The paddling end of a toy turtle's right flipper (right as seen from in front of the toy), swinging freely on an elbow pin. Sizes are from the pin's centre, with the blade folded aft.

- Pin: 1.5 mm thick, across a fork with a 4 mm gap.
- Stop: a straight wall in the fork, 5.2 mm inboard of the pin. It must stop the blade both when folded and when swung out by 80 degrees. Round the pin there is a free radius of 5.5 mm.
- The toy's shell comes within 12.5 mm inboard of the pin. The carton allows 15 mm outboard.
- The arm circles at up to about 175 rpm in water, with some 3 N mm for both flippers together.
- A child may pull the blade with 70 N, or bend it with the arm held. It may give, but mustn't snap.
- Warm, soapy water; 100,000 a year.

A child will bend this piece, so it is polypropylene, injection moulded: overloaded, it bends and stays whole. The water load is tiny beside that.

Both stops use the one wall. Folded, the straight inner edge of the heel lies against it, 5.2 mm from the pin. Swung out by 80 degrees, a spur 7.8 mm long, set at 10 degrees, meets the same wall. That is short of dead centre, so the turning arm throws the blade back.

In the fork the blade is flat and 3.6 mm thick, with 0.2 mm free on each side and a 1.7 mm hole for the 1.5 mm pin. A 70 N pull there gives 70 / (9.4 x 3.6) = 2.1 MPa beside the hole. Behind a slanted crease it thins to 1.5 mm at the tip and curls toward its outer edge. Most edges are rounded to 0.7 mm for small hands. A small pip sits on the inner edge.

The model, in CadQuery:

```python
"""Right blade, folded aft. x runs outboard from the toy's middle, y aft from the shoulder axis, z up from the middle of the fork;
the pin stands at ELBOW."""

import math
import cadquery as cq

ELBOW = (44.5, 2.4)
ELBOW_HOLE_D = 1.7
HEEL_R, HEEL_END_Y = 5.2, 10.5
BLADE = [(39.1, 13), (38.7, 17), (38.5, 23), (38.4, 30), (38, 36), (37.6, 39.5), (38.2, 42.1), (40.1, 43.1), (43.4, 42), (48.8, 38),
         (52.3, 34), (53.7, 29), (52.8, 24), (50.9, 20), (49.5, 16), (48.6, 10.5), (49, 6), (50.6, 2), (52.3, 0), (53, -2.2), (52.5, -3.7)]
NUB, NUB_D, NUB_T = (39.7, 11.9), 1.8, 1.2  # the small pip on the inner edge
SPUR_L, SPUR_ANGLE = 7.8, 10
CREASE_Y, CREASE_ANGLE = 11.5, 20  # the flat land in the fork ends in a slanted crease, which crosses the pin's x at this y, 9.1 behind the pin
BLADE_T, BLADE_TIP_T, BLADE_EDGE_R = 3.6, 1.6, 0.7
BLADE_SPINE_X, BLADE_CAMBER, BLADE_DROOP, BLADE_KINK, KINK_RUN = 42, 3.4, 2, 1.2, 4


def slope(degrees):
    return math.tan(math.radians(degrees))


def polar(radius, degrees):
    return radius * math.cos(math.radians(degrees)), radius * math.sin(math.radians(degrees))


def closed(faces):
    return cq.Solid.makeSolid(cq.Shell.makeShell(faces)).fix()


def blade_sheet(top, bottom):
    """The sheet of the blade, between two shares of its thickness: flat as far as the crease, then thinning and
    curling down toward its outer edge and its tip."""
    length, wide = max(y for _, y in BLADE) - CREASE_Y, max(x for x, _ in BLADE) - BLADE_SPINE_X

    def section(aft):
        run = max(aft, 0) / length
        camber = BLADE_CAMBER * math.sin(min(run * 1.3, 1) * math.pi / 2) ** 2
        sunk = BLADE_DROOP * run ** 2.5 + BLADE_KINK * (1 - math.exp(-max(aft, 0) / KINK_RUN))
        line = [cq.Vector(x, CREASE_Y + aft + (x - ELBOW[0]) * slope(CREASE_ANGLE), -sunk - camber * ((x - BLADE_SPINE_X) / wide) ** 2)
                for x in (28, 46, 64)]
        line[1] = line[1] * 2 - (line[0] + line[2]) * 0.5
        upper, lower = ([p + cq.Vector(0, 0, share * (BLADE_T + (BLADE_TIP_T - BLADE_T) * run)) for p in line] for share in (top, bottom))
        return cq.Wire.assembleEdges([
            cq.Edge.makeBezier(upper),
            cq.Edge.makeLine(upper[2], lower[2]),
            cq.Edge.makeBezier(lower[::-1]),
            cq.Edge.makeLine(lower[0], upper[0]),
        ])

    land = cq.Solid.makeLoft([section(-33), section(0)], True)
    paddle = cq.Solid.makeLoft([section(aft) for aft in range(0, 49, 3)])
    # all but the two end faces that meet at the crease
    return closed(cq.Workplane(obj=land).faces("not >Y").vals() + cq.Workplane(obj=paddle).faces("not <Y").vals())


heel, spur_way = cq.Vector(ELBOW[0] - HEEL_R, ELBOW[1]), cq.Vector(*polar(1, -SPUR_ANGLE), 0)
spur_root = cq.Vector(*ELBOW, 0) + cq.Vector(*polar(HEEL_R, -90 - SPUR_ANGLE), 0)
spur = spur_root + spur_way * SPUR_L

blade = (
    cq.Workplane("XY", origin=(0, 0, -15))
    .moveTo(heel.x, heel.y)
    .lineTo(heel.x, HEEL_END_Y)
    .spline([*BLADE, (spur.x, spur.y)], tangents=[(0, 1), (-spur_way.x, -spur_way.y)], includeCurrent=True)
    .lineTo(spur_root.x, spur_root.y)
    .tangentArcPoint((heel.x, heel.y), relative=False)
    .close()
    .extrude(20)
    .intersect(cq.Workplane(obj=blade_sheet(0.5, -0.5)))
)
blade = (
    blade.faces()
    .filter(lambda f: abs(f.normalAt().z) < 0.01)
    .edges()
    .filter(lambda e: abs(e.tangentAt(0.5).z) < 0.9)
    .fillet(BLADE_EDGE_R)
)
nub = cq.Workplane("XY", origin=(*NUB, -NUB_T / 2)).circle(NUB_D / 2).extrude(NUB_T)
elbow_hole = cq.Workplane("XY", origin=(*ELBOW, -5)).circle(ELBOW_HOLE_D / 2).extrude(10)

result = blade.union(nub).cut(elbow_hole)
```
